The middle layer of an air gripper guides everything that moves. Heights are from its joint with the cylinder below; angles are from jaw 1.

- Cylinder: 51 mm bore to be sealed; air enters it through a 2.5 mm hole centred at −6.5 mm. The piston must stop with its top at −7.5 mm.
- Rod: 17.99 mm, sealed against 6 bar.
- Slider: 51.98 mm across, lower corner chamfered 3 mm, from 1.5 to 25 mm high at rest, rising 5.5 mm. One jaw may push it sideways.
- Jaws at 0, 120 and 240°: heads 19.95 mm wide, tails opposite 7.95 mm, undersides at 15 mm, each pressing down with about 700 N.
- Cover: joint at 28 mm, 85 mm across.
- On a 70 mm circle: M4 screws from below every 60° and from above 45 and 90° past each jaw; 4 mm dowels below at 210°, above at 76 and 196°; M5 bolts through, 30° past each jaw.
- Low mass; 5 to 40 °C; 300 a year.

Low mass and sliding guides together point to 6061-T6, hard anodised. The piece is turned from bar. The 52 mm slider bore and the 18 mm rod bore are cut in one chucking, so they share an axis, then honed, anodised and lapped.

The jaw channels are 20 and 8 mm wide and 13 mm deep. They are open at the top, so one set-up mills all three.

Below the joint, a 50.95 mm spigot carries an O-ring. It is 5 mm long and ends just above the air hole's edge at −5.25 mm. A 26 mm boss reaches down to −7.5 mm as the piston's stop, and lengthens the rod guide.

The slider's bore lies almost directly above the spigot's root. With a square corner the wall there would be 1 mm; a 3 mm chamfer makes it about 2.5 mm. The dowel holes are reamed 0.02 mm under size to hold the pins.

CAD program (CadQuery, mm):

```python
"""Body."""

from math import asin, cos, degrees, radians, sin, tan
import cadquery as cq

outer_d = 85
cylinder_h = 28
body_h = 28
bolt_circle_r = 35
edge_break = 0.3
lead_in = 0.5
jaw_angles = (0, 120, 240)
mount_angles = [a + 30 for a in jaw_angles]
cover_screw_angles = [a + b for a in jaw_angles for b in (45, 90)]
cylinder_screw_angles = [a + b for a in jaw_angles for b in (0, 60)]
cover_dowel_angles = [a + 76 for a in jaw_angles[:2]]
cylinder_dowel_angle = 210
mount_hole_d = 5.5
tap_drill = {4: 3.3, 5: 4.2}
drill_point = 140
mouth = 0.2  # chamfer on tapped and reamed holes
screw_d = 4
screw_thread_depth = 9.5
screw_drill_depth = 11.5
dowel_d = 4
dowel_press_depth = 5
press_fit = 0.02
ream_stock = 0.2
ream_runout = 1
spigot_play = 0.05
piston_stroke = 5.5  # the slider rises as far
rod_d = 18
floor_z = 5.5
piston_foot_h = 2.5
piston_t = 7
piston_top = piston_foot_h + piston_t
spigot_d = 51
spigot_h = 5
stop_boss_d = 26
stop_boss_h = cylinder_h - floor_z - piston_top - piston_stroke
pocket_d = 52  # the slider's guide
pocket_floor = 1  # above the joint face
pocket_corner = 3  # chamfer that keeps the wall above the spigot
channel_depth = 13
sill_runout = 1.3  # the chamfers on a channel's floor run out so far from its walls
rod_seal_depth, rod_seal_width = 1.65, 2.65
joint_seal_depth, joint_seal_width = 1.15, 2
rod_seal_z = -3
joint_seal_z = -2.8
head_w = 20
tail_w = 8


def on_bolt_circle(angles):
    return [(bolt_circle_r * cos(radians(a)), bolt_circle_r * sin(radians(a))) for a in angles]


def from_below(hole):
    """The same hole, going up into an underside."""
    return hole.rotate((0, 0, 0), (1, 0, 0), 180)


def point_len(d):
    return d / 2 / tan(radians(drill_point / 2))


def turned(profile):
    """A solid of revolution about Z from its (radius, z) corners."""
    return cq.Workplane("XZ").polyline(profile).close().revolve(360, (0, 0, 0), (0, 1, 0))


def groove(radius, z, depth, width):
    """A ring that cuts a seal's groove into a wall of that radius."""
    return (
        cq.Workplane("XZ")
        .moveTo(radius, z)
        .rect(2 * depth, width)
        .revolve(360, (0, 0, 0), (0, 1, 0))
    )


def blind_hole(d, depth, drill_d, drill_depth):
    """A tapped or reamed hole down from z = 0, with its chamfer and the drilled hole beyond it."""
    return turned([(0, 0), (d / 2 + mouth, 0), (d / 2, -mouth), (d / 2, -depth), (drill_d / 2, -depth),
                   (drill_d / 2, -drill_depth), (0, -drill_depth - point_len(drill_d))])


def tapped_hole(d, depth, drill_depth):
    return blind_hole(d, depth, tap_drill[d], drill_depth)


def reamed_hole(d, fit, depth):
    return blind_hole(d + fit, depth, d - ream_stock, depth + ream_runout)


def lanes(head, tail, floor):
    """What the three jaws sweep above a floor: from the axis outward, a wide lane for each head and a narrow one for each tail."""
    plane = cq.Workplane("XY", origin=(0, 0, floor))
    head_lane = plane.box(outer_d, head, outer_d, centered=(False, True, False))
    tail_lane = plane.box(outer_d, tail, outer_d, centered=(False, True, False))
    lane = head_lane.union(tail_lane.rotate((0, 0, 0), (0, 0, 1), 180))
    return [lane.rotate((0, 0, 0), (0, 0, 1), a) for a in jaw_angles]


def sill_angle(r, width):
    """Half the angle of the chamfer where a channel's floor ends at that radius."""
    return degrees(asin(width / 2 / r) - sill_runout / r)


def sill_chamfer(x, z, width):
    half = sill_angle(abs(x), width)
    return (
        cq.Workplane("XZ")
        .moveTo(x, z)
        .polygon(4, 2 * edge_break)
        .revolve(2 * half, (0, 0, 0), (0, 1, 0))
        .rotate((0, 0, 0), (0, 0, 1), -half)
    )


r, rod, spigot, boss, pocket = outer_d / 2, rod_d / 2, (spigot_d - spigot_play) / 2, stop_boss_d / 2, pocket_d / 2
screw_hole = tapped_hole(screw_d, screw_thread_depth, screw_drill_depth)
dowel_hole = reamed_hole(dowel_d, -press_fit, dowel_press_depth)
floor = body_h - channel_depth
jaw_channels = lanes(head_w, tail_w, floor)
sills = [sill_chamfer(x, floor, width) for end in (r, pocket) for x, width in ((end, head_w), (-end, tail_w))]

body = turned([
    (rod + lead_in, -stop_boss_h), (boss - edge_break, -stop_boss_h), (boss, edge_break - stop_boss_h),
    (boss, -spigot_h), (spigot - lead_in, -spigot_h), (spigot, lead_in - spigot_h), (spigot, 0),
    (r - edge_break, 0), (r, edge_break), (r, body_h), (pocket, body_h),
    (pocket, pocket_floor + pocket_corner), (pocket - pocket_corner, pocket_floor),
    (rod + edge_break, pocket_floor), (rod, pocket_floor - edge_break), (rod, lead_in - stop_boss_h),
])
# Grooves for the rod seal and the joint seal
body = body.cut(groove(rod, rod_seal_z, rod_seal_depth, rod_seal_width))
body = body.cut(groove(spigot_d / 2, joint_seal_z, joint_seal_depth, joint_seal_width))
for channel in jaw_channels:
    body = body.cut(channel)
# The lips of the channels, and their mouths in the rim and in the slider's guide
body = body.edges().filter(lambda e: e.Center().z > floor + edge_break).chamfer(edge_break)
for a in jaw_angles:
    for sill in sills:
        body = body.cut(sill.rotate((0, 0, 0), (0, 0, 1), a))
# Bolt circle
body = (
    body.copyWorkplane(cq.Workplane("XY", origin=(0, 0, body_h)))
    .pushPoints(on_bolt_circle(mount_angles))
    .hole(mount_hole_d)
    .pushPoints(on_bolt_circle(cover_screw_angles))
    .cutEach(lambda loc: screw_hole.val().moved(loc), True)
    .pushPoints(on_bolt_circle(cover_dowel_angles))
    .cutEach(lambda loc: dowel_hole.val().moved(loc), True)
    .copyWorkplane(cq.Workplane("XY"))
    .pushPoints(on_bolt_circle(cylinder_screw_angles))
    .cutEach(lambda loc: from_below(screw_hole).val().moved(loc), True)
    .pushPoints(on_bolt_circle([cylinder_dowel_angle]))
    .cutEach(lambda loc: from_below(dowel_hole).val().moved(loc), True)
)

result = body
```
